To lock the sliding elbow rest of an arm support, a sprung pin rises into one of the notches in a strip above it. From the underside of the block that guides it, the pin passes a 3.1 mm hole up to 2.9 mm, and then a 5.6 mm bore up to 10.7 mm; on one side only, the bore's wall goes on to 13. A spring, 4.1 mm inside, 10.5 mm long when free and of 1.1 N/mm, stands on that floor; it should push with nearly 4 N when locked, and no more than 8 N when the pin is pulled. The notches are 6 mm wide. The strip is 3 mm thick and slopes at 20 degrees: its underside is 12.8 mm up at the pin's axis, and 11.8 at the low side of the bore. A pull knob with an M3 thread, 4 mm long, sits below. Side load reaches 60 N, indoors. Quantity: 200 a year.

The spring's force fixes the head's underside. At 10 mm up the spring is 7.1 mm long and pushes with about 3.7 N.

The head is 5.5 mm across, which slides in the bore and enters a 6 mm notch with little play. It ends at 14.7 mm, so it stands 1.9 mm inside the strip at its axis. Pulled down 3.5 mm it ends at 11.2 mm and clears the strip's lowest point by 0.6.

To limit the pull I add a 3.9 mm land inside the spring. Its lower end lies at 6.4 mm and meets the floor after exactly 3.5 mm, so the spring never exceeds 8 N. Below it a 3 mm stem runs through the floor and ends in 4 mm of M3 thread.

When locked, the lowest 0.7 mm of the head is still held all round by the bore. At 60 N the short head is hardly stressed. Even if all of that acts at the tip, 4 mm above the bore's full round, the stem is pressed against the hole's lower edge with only 60 x 4 / 10.7 = 22 N. That bends it with 144 N mm where the land begins, which is 54 MPa in 3 mm, against a yield point of about 200. 303 stainless is chosen because it turns well and stays clean where fingers and cloths reach it.

The model, in CadQuery:

```python
"""Index pin."""

import cadquery as cq

INDEX_STROKE = 3.5
INDEX_FLOOR = 2.9
INDEX_BORE = 5.6
INDEX_COLLAR = 10
INDEX_TIP = 14.7

INDEX_KNOB_L = 4


def make_index_pin():
    step, collar = INDEX_FLOOR + INDEX_STROKE, INDEX_BORE / 2 - 0.05
    return (
        cq.Workplane("XZ")
        .polyline([
            (0, -INDEX_KNOB_L),
            (1.1, -INDEX_KNOB_L),
            (1.5, 0.4 - INDEX_KNOB_L),
            (1.5, step),
            (1.95, step),
            (1.95, INDEX_COLLAR),
            (collar, INDEX_COLLAR),
            (collar, INDEX_TIP - 0.2),
            (collar - 0.2, INDEX_TIP),
            (0, INDEX_TIP),
        ])
        .close()
        .revolve(360, (0, 0, 0), (0, 1, 0))
    )


result = make_index_pin()
```
